A safety laser scanner sits in the corner of a mobile robot and must be set level after assembly. This part joins it to three upright studs. The origin is the centre of the corner's curve, with x pointing out through the corner.

- Scanner: 0.67 kg, base 80 mm (along x) by 100 mm, centred at x 22. It has M5 threads 10 mm deep on a 50 x 60 mm pattern about the same point.
- Studs: M6, at x 5, y ±62 and at x -28, y 0, each with a 10 mm nut above and below.
- The frame's shelf is 28 mm below the scanner's base.
- The outer skin curves round the origin at 88 mm radius.

The seat must stay flat, or the scan plane twists. Indoors; 300 a year.

Three studs define a plane without strain, so the part only has to be a stiff, flat bridge between two hole patterns. I choose 8 mm 6061 plate, laser-cut. It weighs under 0.3 kg. Anodising adds an even layer of about 15 µm, where thick paint could tilt the seat.

The thickness also suits the screws. An M5 x 16 from below leaves 8 mm in the scanner's 10 mm thread. The plate, the screw heads and the lower nuts all fit in the 28 mm above the shelf.

The outline follows the holes. It reaches y ±73, 11 mm past the outer studs, and narrows to a tail round the rear one. Its front edge at x 58 stays behind the scanner's face, and every corner keeps at least 13 mm from the skin. The stud holes are 6.6 mm, which lets the plate tilt a little as the nuts are set.

The part in CadQuery (millimetres):

```python
"""Scanner plate."""

import cadquery as cq


def corners_of(length, width, x=0, y=0):
    return [(x + i * length / 2, y + j * width / 2) for i in (-1, 1) for j in (-1, 1)]


CLEAR = {3: 3.4, 4: 4.5, 5: 5.5, 6: 6.6, 8: 9}  # ISO 273 medium
SCANNER_MID = 22
SCANNER_SCREWS, LEVELLERS, SCANNER_PLATE_T = corners_of(50, 60, SCANNER_MID), [(5, -62), (5, 62), (-28, 0)], 8

side = [(58, 40), (14, 73), (-6, 73), (-14, 42), (-39, 8)]
plate = (
    cq.Workplane("XY")
    .polyline(side + [(x, -y) for x, y in side[::-1]])
    .close()
    .extrude(SCANNER_PLATE_T)
    .edges("|Z")
    .fillet(6)
    .faces(">Z")
    .workplane(origin=(0, 0, 0))
    .pushPoints(LEVELLERS)
    .hole(CLEAR[6])
    .faces(">Z")
    .workplane(origin=(0, 0, 0))
    .pushPoints(SCANNER_SCREWS)
    .hole(CLEAR[5])
)

result = plate
```
